- One design serves twice in a tube rack: the upper one carries 36 flat-bottomed tubes, 30 N in all, and the lower one ties the rack's two plastic sides together.
- Datum: the rack's middle; x across, y front to back.
- The sides hold it in slots 1.1 high, from x = ±93.5 out to ±97.7. Each side has two windows, y = 19 to 72.5 and the mirror image.
- The rack's corner posts begin at y = ±90.
- A sprung latch post stands at each side, |y| up to 10.5, inner face at x = ±97. It must bend inward about 5 mm and then be stopped.
- Tie screws, 2.2 tapping, at (±91, ±16.6) and (±92.5, ±72.1), in the lower position only.
- Wet with buffer, washed often. 2,000 a year.

A flat plate does both jobs, so one laser-cut blank of 304 stainless covers both positions; the upper one simply leaves its screw holes empty. Stainless stands the washing.

It is 0.76 mm thick, which slides freely in the 1.1 mm slots. Thirty newtons spread over the 187 mm span bend it by about 2 mm, at 40 MPa or so. That is acceptable under tubes, so a thicker and heavier sheet isn't needed.

The body is 195 x 178 mm and stays 1 mm clear of the corner posts. At each side two wide tabs reach out to x = ±100 through the windows, with 0.3 mm of room at their ends, so the shelf can't creep forward or back.

Notches at the middle of both sides go in to x = ±91.9. They give the latch posts their 5 mm of movement, and their floors stop a post that is pressed too hard. There are also four 3.5 mm holes.

CAD program (build123d, mm):

```python
"""Rack shelf."""

from build123d import *

SIDES = (-1, 1)
CUT = Mode.SUBTRACT
GA22 = 0.76
TAPPING_CLEAR = 2.5
RACK_WINDOW = (19, 72.5)
TUBE_PITCH = (32, 29.5)
STAND_HALF_L = 91
LATCH_NECK = (10.5, 80.5)
LATCH_STOP = 91.9
TIE_SCREWS = [(a * x, b * y) for a in SIDES for b in SIDES for x, y in ((91, 16.6), (92.5, 72.1))]  # the lower shelf ties the sides together


def rect(x0, x1, y0, y1, r=0, mode=Mode.ADD):
    """A rectangle between its edges, in the open sketch."""
    with Locations(((x0 + x1) / 2, (y0 + y1) / 2)):
        if r:
            RectangleRounded(abs(x1 - x0), abs(y1 - y0), r, mode=mode)
        else:
            Rectangle(abs(x1 - x0), abs(y1 - y0), mode=mode)


def circles(centres, d, mode=CUT):
    with Locations(*centres):
        Circle(d / 2, mode=mode)


w0, w1 = RACK_WINDOW
with BuildPart() as shelf:
    with BuildSketch():
        RectangleRounded(2 * 97.5, 2 * (STAND_HALF_L - 2), 2)
        for s in SIDES:
            rect(-100, 100, s * (w0 + 0.3), s * (w1 - 0.3), 1)
            rect(s * LATCH_STOP, s * 110, -LATCH_NECK[0] - 0.7, LATCH_NECK[0] + 0.7, 1, CUT)  # room for the latch post to bend, and its stop
        circles(TIE_SCREWS, TAPPING_CLEAR)
        with GridLocations(4 * TUBE_PITCH[0], 4 * TUBE_PITCH[1], 2, 2):
            Circle(1.75, mode=CUT)
    extrude(amount=GA22)

result = shelf.part
```
